This gear turns a heavy robot's column. It sits on the shaft of a servomotor that stands upright on a deck, shaft down.

Measured down from the motor's face, the shaft is 32 mm in diameter and ends at 58. Its key is 10 wide, stands 3 proud, and runs from 15 to 55. The mating wheel has 80 teeth, module 3, 20°, on an axis 165 mm away, and its teeth lie from 45 to 75. The motor is lifted out with the gear on it, through a 168 hole in the deck.

Peak torque is 103 N m, reversing, at up to 3,000 rpm, in grease. The gear must not creep along the shaft. 300 are needed each year.

The wheel lies partly below the end of the motor's shaft, so the gear has to reach past it. I make it 56 long, from 20 to 76 below the motor's face. The upper 24 mm is a plain hub of 56 diameter, and the lower 32 carries the teeth, 1 mm wider than the wheel at each side. The bore holds the shaft over 38 mm.

Thirty teeth of module 3 suit the 165 centres. They measure 96 over the tips, so the gear passes the 168 hole.

The key takes 103 / 0.016 = 6.4 kN, about 70 MPa on its flank. An M6 set screw through the hub presses on the key and stops the gear from creeping. It sits in the hub because there it cuts no teeth.

It is turned from 16MnCr5, broached, hobbed and case-hardened. The bore is ground last, to run true with the teeth.

CAD program (CadQuery, mm):

```python
"""A1 pinion. z = 0 is the hub's upper end, 20 below the motor's face, and z points down."""

import math
import cadquery as cq

LEAD = 0.5  # lead-in chamfer


def polar(radius, angle):
    return radius * math.cos(math.radians(angle)), radius * math.sin(math.radians(angle))


BACKLASH = 0.1  # off each wheel
HUB_KEYWAY = 3.3
MAIN_KEY = 10
MAIN_SHAFT = 32
SET_M = 6
HUB = 56
MODULE, TEETH, START, END = 3, 30, 24, 56  # 20 degrees; a tooth lies on +x
A1_PINION_SET = 12


def blank():
    hub, tip, bore = HUB / 2, MODULE * (TEETH + 2) / 2, MAIN_SHAFT / 2
    return (
        cq.Workplane("XZ")
        .polyline([
            (hub - LEAD, 0), (hub, LEAD), (hub, START),
            (tip - LEAD, START), (tip, START + LEAD), (tip, END - LEAD), (tip - LEAD, END),
            (bore + LEAD, END), (bore, END - LEAD), (bore, LEAD), (bore + LEAD, 0),
        ])
        .close()
        .revolve(360, (0, 0), (0, 1))
    )


def tooth_gaps():
    """What the hob takes out."""
    m, pitch, step = MODULE, MODULE * TEETH / 2, 360 / TEETH
    base, root, top = pitch * math.cos(math.radians(20)), pitch - 1.25 * m, pitch + 1.1 * m

    def involute(r):
        a = math.acos(min(base / r, 1))
        return math.tan(a) - a

    def half(r):
        return math.degrees((math.pi * m / 2 - BACKLASH) / (2 * pitch) + involute(pitch) - involute(r))

    low = max(root + 0.4 * m, base)
    foot = min(half(low) + math.degrees(0.12 * m / root), 0.47 * step)
    gaps = cq.Workplane("XY", origin=(0, 0, START - 0.01)).circle(top + 3).moveTo(*polar(root, -foot))
    for k in range(TEETH):
        left, right = (
            [polar(r, k * step + way * half(r)) for r in (low, (low + top) / 2, top)] for way in (-1, 1)
        )
        gaps = (
            gaps.lineTo(*left[0])
            .threePointArc(left[1], left[2])
            .lineTo(*right[2])
            .threePointArc(right[1], right[0])
            .lineTo(*polar(root, k * step + foot))
        )
        if k < TEETH - 1:
            gaps = gaps.lineTo(*polar(root, (k + 1) * step - foot))
    return gaps.close().extrude(END - START + 0.02)


set_screw_hole = cq.Workplane("YZ", origin=(0, 0, A1_PINION_SET)).circle(SET_M / 2).extrude(HUB / 2 + 1)

hub_keyway = (
    cq.Workplane("XY", origin=(0, 0, -1))
    .box(MAIN_SHAFT / 2 + HUB_KEYWAY, MAIN_KEY, END + 2, centered=(False, True, False))
)

result = blank().cut(set_screw_hole).cut(hub_keyway).cut(tooth_gaps())
```
